A hand lever on the side of our mower engages the flails through a Bowden cable. Design what carries it, 300 a year.

The datum is the front one of two 13 mm holes in the chassis ledge, 82 mm apart fore and aft; x to the rear, z up, y outboard. The ledge ends at y = 40.
- The lever turns about (62, 92) on a 10 mm bolt. Its 64 mm friction washer runs on your part's outer face, at y = −41.
- It swings 105 degrees, from 43 degrees above the rear horizontal to 148. A 13 mm screw head on its inner side, at 45 mm radius, must meet a stop at each end.
- A 12 mm sensor, fixed to the box wall at y = −74, looks past your part at (−2, 132).
- The cable's stop plate is to stand at (−106, 92).

A user may pull with 250 N along the swing, 245 mm from the pivot. The cable pulls about 355 N. Rain and mud.

The lever needs an upright face and the ledge a flat foot, so one fold makes the part: 4 mm S235, laser cut, folded and coated. The foot is 142 mm long and takes two M12 bolts in the ledge's holes. A hard pull on the lever bends it to about 210 MPa by estimate, close to yield, so it must be tested.

The stops cost nothing extra. The lever's screw head runs in a curved slot 13.5 mm wide, cut in the upright, whose ends fall exactly at 43 and 148 degrees. At 250 N the head presses on a slot end with 250 × 245/45 = 1,360 N, or 26 MPa on 13 × 4 mm. The slot's inner edge is 38 mm from the pivot, outside the 32 mm radius of the friction washer.

A tongue that tapers to 40 mm high reaches forward to carry the cable's stop plate, so the cable's pull on lever and stop closes within one piece. The sensor passes through an 18 mm hole, 3 mm clear all round, because it is fixed to the box and the two need not line up exactly.

CAD program (FreeCAD, mm):

```python
"""Lever bracket, in the mower's coordinates: the datum, the ledge's front hole, is at (338, 430, 486), on the ledge's top."""

import math
import FreeCAD as App
import Part
from FreeCAD import Vector

LEDGE_TOP = 486
SPARE_HOLES, SPARE_Y = (338, 420), 430  # on the right they hold the lever's bracket
LEVER, LEVER_ANGLE, LEVER_THROW, LEVER_STOP = (400, 578), 43, 105, 45
STOP_AHEAD = 168
LEVER_Y = 385
BRACKET_T = 4
SENSOR_R = 75


def polar(r, angle, about=(0, 0)):
    return (about[0] + r * math.cos(math.radians(angle)), about[1] + r * math.sin(math.radians(angle)))


def side(p):
    """The point (x, z) on the upright plane at LEVER_Y."""
    return Vector(p[0], LEVER_Y, p[1])


def edges_along_x(shape, y, z):
    return [e for e in shape.Edges
            if abs(e.CenterOfMass.y - y) < 0.01 and abs(e.CenterOfMass.z - z) < 0.01]


RIGHT = Vector(0, 1, 0)
SENSOR = polar(SENSOR_R, LEVER_ANGLE + LEVER_THROW, LEVER)
BRACKET_X, STOP_HEAD = (SPARE_HOLES[0] - 20, LEVER[0] + 60), 13  # a screw's head runs in the bracket's slot and ends the throw
STOP_X = LEVER[0] - STOP_AHEAD

top, z = LEVER[1] + 62, LEVER[1]

# the bent sheet, with an inside radius of 5
profile = [
    (LEVER_Y, top),
    (LEVER_Y, LEDGE_TOP),
    (SPARE_Y + 22, LEDGE_TOP),
    (SPARE_Y + 22, LEDGE_TOP + BRACKET_T),
    (LEVER_Y + BRACKET_T, LEDGE_TOP + BRACKET_T),
    (LEVER_Y + BRACKET_T, top),
]
points = [Vector(BRACKET_X[0], *p) for p in profile]
bracket = Part.Face(Part.makePolygon(points + points[:1])).extrude(Vector(BRACKET_X[1] - BRACKET_X[0], 0, 0))
bracket = bracket.makeFillet(5 + BRACKET_T, edges_along_x(bracket, LEVER_Y, LEDGE_TOP))
bracket = bracket.makeFillet(5, edges_along_x(bracket, LEVER_Y + BRACKET_T, LEDGE_TOP + BRACKET_T))

# reaches forward to the cable's stop
points = [side(p) for p in ((BRACKET_X[0], top), (STOP_X - 10, z + 18), (STOP_X - 10, z - 22), (BRACKET_X[0], z - 55))]
reach = Part.Face(Part.makePolygon(points + points[:1])).extrude(RIGHT * BRACKET_T)
corners = [e for e in reach.Edges
           if abs(e.CenterOfMass.x - (STOP_X - 10)) < 0.01
           and abs(e.CenterOfMass.y - (LEVER_Y + BRACKET_T / 2)) < 0.01]
reach = reach.makeFillet(5, corners)
bracket = bracket.fuse(reach).removeSplitter()

# the slot for the stop screw's head, an arc about the lever's pivot
over = math.degrees(0.25 / LEVER_STOP)
start, middle, end = (LEVER_ANGLE + a for a in (over, LEVER_THROW / 2, LEVER_THROW - over))
slot_r = (STOP_HEAD + 0.5) / 2
inner, outer = LEVER_STOP - slot_r, LEVER_STOP + slot_r
start_tip = polar(slot_r, start - 90, polar(LEVER_STOP, start, LEVER))
end_tip = polar(slot_r, end + 90, polar(LEVER_STOP, end, LEVER))
arcs = [
    (polar(outer, start, LEVER), polar(outer, middle, LEVER), polar(outer, end, LEVER)),
    (polar(outer, end, LEVER), end_tip, polar(inner, end, LEVER)),
    (polar(inner, end, LEVER), polar(inner, middle, LEVER), polar(inner, start, LEVER)),
    (polar(inner, start, LEVER), start_tip, polar(outer, start, LEVER)),
]
slot = Part.Wire([Part.Arc(*[side(p) for p in arc]).toShape() for arc in arcs])

cutters = [
    Part.makeCylinder(9, BRACKET_T, side(SENSOR), RIGHT),
    Part.makeCylinder(5.1, BRACKET_T, side(LEVER), RIGHT),
    Part.Face(slot).extrude(RIGHT * BRACKET_T),
]
cutters += [Part.makeCylinder(6.5, BRACKET_T, Vector(x, SPARE_Y, LEDGE_TOP)) for x in SPARE_HOLES]
for cutter in cutters:
    bracket = bracket.cut(cutter)

result = bracket
Part.show(result)
```
